This plate joins the feet of a pedestal table's two legs, spreads their load to the floor pads and adds weight low down against tipping. Measured from its centre, the feet cover 130 mm each way along the table and 99 mm across. They hold M8 threads at x ±80 and y ±28 and ±72, reached from below. A 1 mm sheet cover drops over the plate; inside it measures 928 × 458 mm, with 24 mm corners and a 2 mm bend radius where its rim turns down. Between the cover and the 3 mm felt pads there is room for 6 mm. When someone leans on the table's end, the two pads at x 435, y ±200 push up with 600 N together. The floor is mopped. 1,500 are needed a year.

The plate has to be thin, stiff and heavy, so it is 6 mm mild steel, which weighs 19.7 kg. From the foot's edge to the end pads is 305 mm. There 600 N bends the full width by about 3.3 mm, at 67 MPa. A 4 mm plate would bend by about 11 mm.

It measures 924 × 454 mm with 22 mm corners. That leaves 2 mm all round inside the cover, so its sharp upper edge clears the bend radius.

The outline and eight 10 mm holes are laser cut. Each hole is then countersunk to 18 mm from below, so that M8 heads lie flush and the 3 mm pads keep them off the floor. The sinks are 4 mm deep and leave a 2 mm land. Powder coating protects the steel from mop water.

The part in CadQuery (millimetres):

```python
"""Base core."""

import cadquery as cq

BASE_L, BASE_W, BASE_R = 930, 460, 25
FACE_T = 1
RIM_R = 2
CORE_T = 6
CORE_INSET = FACE_T + RIM_R
BASE_HOLE, BASE_SINK = 10, 18  # for ISO 10642 M8
LEG_T = 98
LEG_GAP = 2
FOOT_BOLTS = [(x, across) for x in (-80, 80) for across in (-22, 22)]
SIDES = (1, -1)

BASE_BOLTS = [(s * x, s * (-(LEG_T + LEG_GAP) / 2 - across)) for s in SIDES for x, across in FOOT_BOLTS]

core = (
    cq.Workplane("XY")
    .rect(BASE_L - 2 * CORE_INSET, BASE_W - 2 * CORE_INSET)
    .extrude(CORE_T)
    .edges("|Z")
    .fillet(BASE_R - CORE_INSET)
    .faces("<Z")
    .workplane(origin=(0, 0, 0))
    .pushPoints(BASE_BOLTS)
    .cskHole(BASE_HOLE, BASE_SINK, 90)
)

result = core
```
